Along the underside of a rail carriage runs a gap on each side of the rail, and this part closes one of them against dirt while the carriage travels at up to 5 m/s. Heights count from the rail's seat and distances from its centre: the rail's flank is 18.5 mm out, the carriage's underside lies at 9.7 mm, and above it a recess 1 mm deep runs out to 34.5 mm. Toward the rail the recess's ceiling slopes up at 45°, from 10.7 mm high at 20.7 mm out to 12.5 mm high at 18.9 mm out, where it meets the carriage's inner wall; this leaves room for a lip. In the recess a dovetail groove is centred at 26 mm, 5.8 mm wide at its mouth, 8 mm at its floor and 1.1 mm deep. End wipers stand 131.3 mm apart, free to move 0.1 mm outward each, and 40,000 strips are needed a year.

One section over the whole length makes this an extruded profile, cut to length. TPU of 90 Shore A resists wear on the rail and is firm enough to be pushed into a long groove.

- **Dovetail:** 5.4 to 7.4 mm wide, with 0.2 mm of play a side, so it slides in without glue or screws.
- **Sole:** 1 mm thick, flush with the underside.
- **Lip:** about 0.4 to 0.6 mm thick and leaning up toward the rail, which bends it by 0.3 mm. A thin lip keeps the drag low.
- **Length:** 131.5 mm, which takes up the wipers' play, so the ends meet them without a gap.

The part in build123d (millimetres):

```python
"""Sealing strip.

X is the distance from the rail's centre (sizes named _Y), Y the height above its seat (sizes named _Z); the strip runs along Z.
"""

import math
from build123d import *

ROW_Y = 18.5
TURN_R = 7.5
TURN_Y = ROW_Y + TURN_R
BODY_L = 102.5
UNDERSIDE = 9.7
END_T = 18
STRIP_Z = (UNDERSIDE, 10.7, 11.8)
LIP_PRESS = 0.3  # how far the rail bends a lip
STRIP_LIP = [(22, STRIP_Z[1]), (21.5, 10.2), (20.2, 10.2), (ROW_Y, 11.5), (ROW_Y - LIP_PRESS, 11.2), (19.9, UNDERSIDE)]
STRIP_Y, STRIP_PLAY, DOVETAIL_W, DOVETAIL_ANGLE = 34.5, 0.2, 8, 45
WIPER_T = 3.5
STRIP_L = BODY_L + 2 * (END_T - WIPER_T)  # its ends press on the wipers' sills


def both_sides(points):
    """A half outline, followed by its mirror image."""
    return [*points, *[(-y, z) for y, z in reversed(points)]]


def strip_back(play=0):
    """The strip's upper side, from its outer edge over the dovetail."""
    flank = [(DOVETAIL_W / 2 - play + (z - STRIP_Z[2]) / math.tan(math.radians(DOVETAIL_ANGLE)), z) for z in (STRIP_Z[1], STRIP_Z[2] - play / 2)]
    return [(STRIP_Y, STRIP_Z[1]), *[(TURN_Y + y, z) for y, z in both_sides(flank)]]


with BuildPart() as strip:
    with BuildSketch() as section:
        Polygon(*STRIP_LIP, (STRIP_Y, UNDERSIDE), *strip_back(STRIP_PLAY), align=None)
        fillet(section.vertices().group_by(Axis.Y)[-1], 0.15)
    extrude(amount=STRIP_L / 2, both=True)

result = strip.part
```
